- Needed: 300 a year, two to a crawler, one near each end of the lift's sheet cover.
- Job: carry the cover between the two lift arms and hold the camera cable's clip, or the plate for that clip, underneath.
- Datum: the middle of the cover's underside at the bar.
- Arms: inner faces 40.5 mm to each side, with 3.4 mm holes for M3 screws 10 mm below the datum. 
- Cover: 4.5 mm holes for M4 screws, 30 mm to each side.
- Clip or clip plate: M4 screws from below, 8.5 mm to each side.
- Load: half of a cover of about 0.4 kg, the cable's tug, and knocks from above.
- Rain, sewage and grit.

The same bar serves at both places, so it has both lower threads even where a single clip uses only one of them.

It is a milled block of anodised 6061-T6, 81 mm long, 12 mm wide and 13 mm high. The length fills the space between the arms. The height follows from the end screws: they sit 10 mm below the cover, and another 3 mm of metal below their axis leaves 1.5 mm round an M3 thread.

Threads from three directions must miss each other. The M4 holes for the cover end 9.2 mm down, at 30 mm from the middle. The M3 holes in the ends stop more than 1 mm short of them. The lower M4 threads, 7 mm deep, lie well inside both.

The steady load is a few newtons a screw, so these threads hold in aluminium without inserts.

CAD program (build123d, mm):

```python
"""Cover bar."""

from build123d import *

LEFT, RIGHT = SIDES = (1, -1)
PITCH = {1.6: 0.35, 2: 0.4, 2.5: 0.45, 3: 0.5, 4: 0.7, 5: 0.8, 6: 1, 8: 1.25}  # ISO 261 coarse
ARM_X = 40.5
COVER_SCREW_X = 30
BAR_W, BAR_H, BAR_DROP = 12, 13, 10  # bars under the cover
CLIP_SCREW = 10.5
REAR_CLIP_X = -19
BAR_SCREW_X = -REAR_CLIP_X - CLIP_SCREW
DOWN = (Align.CENTER, Align.CENTER, Align.MAX)


def facing(point, way, side=None):
    """A place whose z points along way, and whose x along side."""
    return Location(Plane(point, x_dir=side, z_dir=way))


def sideways(side, x, y=0, z=0):
    """A place on the left or right whose z points outward."""
    return facing((side * x, y, z), (side, 0, 0), (0, 1, 0))


def bored(places, d, depth):
    with Locations(*places):
        Cylinder(d / 2, depth, align=DOWN, mode=Mode.SUBTRACT)


def tapped(places, d, depth, pitch=None):
    """Blind threads; the core hole runs two pitches further."""
    pitch = pitch or PITCH[d]
    bored(places, d, depth)
    bored(places, round(d - pitch + 0.001, 1 if d > 3 else 2), depth + 2 * pitch)


UNDER_BAR = Pos(0, 0, -BAR_H) * Rot(0, 180, 0)  # on the underside: z points down, x runs against the bar's

with BuildPart() as bar:
    Box(2 * ARM_X, BAR_W, BAR_H, align=DOWN)
    tapped([Pos(s * COVER_SCREW_X, 0) for s in SIDES], 4, 7.8)
    tapped([sideways(s, ARM_X, 0, -BAR_DROP) for s in SIDES], 3, 6.1)
    tapped([UNDER_BAR * Pos(s * BAR_SCREW_X, 0) for s in SIDES], 4, 7)

result = bar.part
```
